A spin coater holds silicon wafers by vacuum from below, and this part is what they lie on. It serves 100 mm wafers, whose flat is 47.3 mm from the centre, and 150 mm wafers.

It sits on a stainless hub. With the hub's seat as z = 0, the wafer's back must lie at z 9. The hub has a rim 3 mm high, 38 mm inside and 44 mm outside, and six M3 threads on radius 11, the first at 30°. Vacuum arrives through the hub's centre. O-rings are 87 x 2 under the wafer and 30 x 2 on the hub's seat.

The vacuum is at least 60 kPa below atmosphere. At 10,000 rpm a 150 mm wafer lying 0.5 mm off centre pulls sideways with 0.027 x 0.0005 x 1,047² = 15 N.

Photoresist and isopropanol reach every surface, at 10 to 40 °C. The wafer's back must not be scratched. Make 300 a year.

PTFE stands the solvents and is soft on the wafer. It also creeps and grows with heat, and the fixing allows for both.

The hub's rim enters a groove of 38.06 and 43.94 mm, tight on both flanks. Warmth and speed tighten the inner flank, cold the outer, so the chuck stays centred. Six counterbores leave a 3.5 mm web. With shoulder screws and wave washers, the web stays pressed down as it creeps.

The face is 102 mm across. Its O-ring groove ends at radius 46.5, just inside a 100 mm wafer's flat. The 88 mm circle within holds with 6,082 mm² x 0.06 MPa = 365 N, so 15 N needs a friction coefficient of only 0.04. Three ring grooves and six spokes, 1.5 mm wide and 0.6 deep, spread the vacuum. Both O-ring grooves are 1.6 mm deep and squeeze the cord by 20%.

Boss and seat are turned together, then the face is turned from them. Doming at speed is to be tested.

CAD program (CadQuery, mm):

```python
"""Chuck. Wafer chuck 100. At -80 kPa its face ring grips with some 490 N, where a 150 wafer 0.5 off centre pulls 15."""

import cadquery as cq

WASHER_T = {4: 0.8, 6: 1.6}  # ISO 7089
EDGE = 0.5  # edge break and lead-in
HUB_D = 44
REGISTER_D, REGISTER_H, REGISTER_GRIP = 38, 3, 0.06  # the hub's rim, in a groove of the chuck: heat and speed tighten its inner flank, cold its outer
REGISTER_FLANKS, REGISTER_DEPTH = (REGISTER_D + REGISTER_GRIP, HUB_D - REGISTER_GRIP), REGISTER_H + 0.3
CHUCK_D = 102
CHUCK_H = 9
CHUCK_HOLE = 3
CHUCK_T, CHUCK_BOSS_D = 6.5, 49  # even from boss to rim, so that the face stays flat at speed
SHOULDER_L = 5
WAVE_WASHER_FITTED = 0.7
CHUCK_WEB = SHOULDER_L - WAVE_WASHER_FITTED - WASHER_T[4]
CHUCK_SCREW_R = 11
CHUCK_SCREW_HOLE = 4.3
CHUCK_COUNTERBORE = (9.4, CHUCK_H - CHUCK_WEB)
GROOVE_W, GROOVE_DEPTH, GROOVE_RADII, GROOVE_SPOKES, SPOKE_ANGLE = 1.5, 0.6, (20, 30, 40), 6, 30  # a screw lies in each spoke
RING_GROOVE_W = 2.5
RING_GROOVE_DEPTH = 1.6
SEAT_RING_BORE, FACE_RING_BORE, FACE_RING_STRETCH = 30, 87, 1  # stretched onto its groove's inner wall, the face ring stays in
SEAT_GROOVE_D, FACE_GROOVE_D = SEAT_RING_BORE + RING_GROOVE_W, FACE_RING_BORE + FACE_RING_STRETCH + RING_GROOVE_W  # at the grooves' middles


def ring_groove(diameter, width, z, depth):
    """The cutter of a groove in a face, by the diameter at its middle."""
    return (
        cq.Workplane("XY", origin=(0, 0, z))
        .circle((diameter + width) / 2)
        .circle((diameter - width) / 2)
        .extrude(depth)
    )


(inner, outer), under = REGISTER_FLANKS, CHUCK_H - CHUCK_T
top = cq.Workplane("XY", origin=(0, 0, CHUCK_H))

chuck = (
    cq.Workplane("XY")
    .circle(CHUCK_BOSS_D / 2)
    .extrude(under)
    .faces("<Z")
    .edges()
    .chamfer(EDGE)
    .faces(">Z")
    .workplane()
    .circle(CHUCK_D / 2)
    .extrude(CHUCK_T)
    .faces(">Z")
    .workplane()
    .hole(CHUCK_HOLE)
)
chuck = chuck.cut(ring_groove((inner + outer) / 2, (outer - inner) / 2, 0, REGISTER_DEPTH))

for radius in GROOVE_RADII:
    chuck = chuck.cut(ring_groove(2 * radius, 2 * GROOVE_W / 2, CHUCK_H, -GROOVE_DEPTH))
# each bar makes two opposite spokes
bar = top.rect(2 * GROOVE_RADII[-1], GROOVE_W).extrude(-GROOVE_DEPTH)
for k in range(GROOVE_SPOKES // 2):
    chuck = chuck.cut(bar.rotate((0, 0, 0), (0, 0, 1), SPOKE_ANGLE + k * 360 / GROOVE_SPOKES))

# the rings' grooves
chuck = chuck.cut(ring_groove(FACE_GROOVE_D, RING_GROOVE_W, CHUCK_H, -RING_GROOVE_DEPTH))  # inside the flat of a wafer 100
chuck = chuck.cut(ring_groove(SEAT_GROOVE_D, RING_GROOVE_W, 0, RING_GROOVE_DEPTH))

chuck = (
    chuck.copyWorkplane(top)
    .polarArray(CHUCK_SCREW_R, SPOKE_ANGLE, 360, GROOVE_SPOKES)
    .cboreHole(CHUCK_SCREW_HOLE, *CHUCK_COUNTERBORE)
)

result = chuck
```
